In a drone's outrunner motor this shaft ties the spinning bell to two bearings of 10 x 22 x 6 mm. Heights are from the underside of the lower bearing: the bearings fill 0 to 6 and 18.5 to 24.5 mm, with a spacer between their inner rings, and the bell's 13 mm bore runs from 27 to 35 mm. An M4 screw with a wide washer pulls the inner rings together from below. The propeller hub sits on the bell, has a 15 mm through bore and needs centring. Torque goes straight from bell to hub; the shaft takes up to 118 N of upward thrust at 6,200 rpm, in damp and dusty air. The yearly number is 6,000.

Everything here depends on one common axis, so journal, bell seat and head are turned in one chucking, from 303 stainless, which cuts well and resists damp.

- The journal is 10.004 mm, a light press in the bearings. It starts 0.2 mm above the lower ring's face, so the washer pulls on the ring and not on the shaft's end.
- At 24.5 mm the shaft steps up to 13.04 mm. This shoulder clamps the upper inner ring, and the 0.04 mm of oversize holds the bell.
- A head of 14.96 mm, 2 mm high, lies on top of the bell. The bell lifts against it, at 118 N over 43 mm², under 3 MPa, so thrust doesn't rely on the press fit. Its rim also centres the hub.

The M4 thread is 9 mm deep.

The model, in build123d:

```python
"""Motor shaft. Heights here are from 1 mm below the underside of the lower bearing."""

from build123d import *

BELL_Z1 = 36
SHAFT_D = 10
SHAFT_SEAT_D = 13
SHAFT_HEAD_D = 15
SHAFT_HEAD_H = 2
BEARING_W = 6
BEARING_Z = (1, 19.5)
JOURNAL_TIGHT = 0.004
SEAT_TIGHT = 0.04


def spun(profile, axis=Axis.Z, angle=360):
    """A (radius, height) profile turned about z, or about x."""
    return Solid.revolve(Face(Wire.make_polygon([(r, 0, h) if axis == Axis.Z else (h, 0, r) for r, h in profile])), angle, axis)


def tapped(start, way, d, thread, depth):
    """A blind hole at its thread's diameter, with the tap drill running on below."""
    core = {2.5: 2.05, 3: 2.5, 4: 3.3}[d]
    return Plane(start, z_dir=way) * spun([(0, 0), (d / 2, 0), (d / 2, thread), (core / 2, thread), (core / 2, depth),
                                           (0, depth + 0.3 * core)])


SHAFT_TAP, SHAFT_Z0 = (9, 12), BEARING_Z[0] + 0.2  # it ends short of the lower ring's face


def shaft_outside():
    r, seat, head = (SHAFT_D + JOURNAL_TIGHT) / 2, (SHAFT_SEAT_D + SEAT_TIGHT) / 2, (SHAFT_HEAD_D - 0.04) / 2
    shoulder, top = BEARING_Z[1] + BEARING_W, BELL_Z1 + SHAFT_HEAD_H
    return [(r - 0.3, SHAFT_Z0), (r, SHAFT_Z0 + 0.3), (r, shoulder), (seat - 0.3, shoulder), (seat, shoulder + 1), (seat, BELL_Z1),
            (head, BELL_Z1), (head, top)]


with BuildPart() as shaft:
    add(spun([(0, SHAFT_Z0)] + shaft_outside() + [(0, BELL_Z1 + SHAFT_HEAD_H)]))
    add(tapped((0, 0, SHAFT_Z0), (0, 0, 1), 4, *SHAFT_TAP), mode=Mode.SUBTRACT)

result = shaft.part
```
